- Upper of two plates that hold a drone propeller's two swinging blades; the lower one is part of the hub.
- Datum: rotor axis, on top of the hub's 36 mm round block.
- Hub screws: four M4 at x ±9.5, y ±9.5.
- Blade pivots: M6 bolts at x ±48, each with a 10 mm sleeve that ends at the datum face and a nut above.
- The bolts need a little room to shift outward while they are tightened, so that both blades sit as they do in flight.
- A 20 mm disc spring round each sleeve pushes up with 250 N.
- At 2,600 rpm each blade pulls outward with an estimated 3.5 kN, shared equally with the lower plate.
- Spinning mass counts: keep it light and symmetrical.
- Rain and spray. 800 a year.

Half a blade's pull, 1.75 kN, runs along this plate from each pivot to the hub. It is milled from 7075-T6 flat bar, 4 mm thick.

The outline follows the load: a 32 mm eye at each pivot, which covers the disc spring, a 22 mm waist, and a 36 mm round middle that matches the hub's block. A 9 mm hole in each waist takes out mass. That leaves 13 x 4 = 52 mm² there, the smallest section, and the pull alone gives 34 MPa in it. The waist blends into the round parts with 6 mm radii.

The pivot holes are 6.4 mm, so a 6 mm bolt can shift outward before its nut is tightened. The four hub screws have 4.5 mm holes, and there is a 12 mm hole in the centre. The plate is the same on both sides of the axis, so it adds little imbalance.

CAD program (build123d, mm):

```python
"""Blade clamp."""

from build123d import *

CLEAR = {3: 3.4, 4: 4.5, 5: 5.5, 6: 6.6}
SPIGOT_D = 12
PIVOT_R = 48
HUB_W = 32
CLAMP_T = 4
HUB_BLOCK_D = 36
CLAMP_EYE_X = 28
HUB_SCREWS = [(x, y) for x in (-9.5, 9.5) for y in (-9.5, 9.5)]
PIVOT_BOLT_HOLE = 6.4
CLAMP_EYE_D = 9


def bore(d, start, way, depth, tip=0):
    """Takes a hole out of the part being built; tip is the length of the drill's point."""
    at = Plane(start, z_dir=way)
    outline = [(0, 0, 0), (d / 2, 0, 0), (d / 2, 0, depth), (0, 0, depth + tip)]
    add(at * Solid.revolve(Face(Wire.make_polygon(outline)), 360, Axis.Z), mode=Mode.SUBTRACT)


def clamp_outline():
    """Two eyes, waisted toward a round middle."""
    with BuildSketch() as outline:
        SlotCenterToCenter(2 * PIVOT_R, HUB_W - 10)
        with Locations((-PIVOT_R, 0), (PIVOT_R, 0)):
            Circle(HUB_W / 2)
        Circle(HUB_BLOCK_D / 2)
        fillet(outline.vertices().filter_by(lambda v: abs(abs(v.Y) - (HUB_W - 10) / 2) < 0.01), 6)
    return outline.sketch


with BuildPart() as clamp:
    extrude(clamp_outline(), CLAMP_T)
    for x, y, d in [(0, 0, SPIGOT_D), (-PIVOT_R, 0, PIVOT_BOLT_HOLE), (PIVOT_R, 0, PIVOT_BOLT_HOLE), (-CLAMP_EYE_X, 0, CLAMP_EYE_D), (CLAMP_EYE_X, 0, CLAMP_EYE_D),
                    *[(x, y, CLEAR[4]) for x, y in HUB_SCREWS]]:
        bore(d, (x, y, 0), (0, 0, 1), CLAMP_T)

result = clamp.part
```
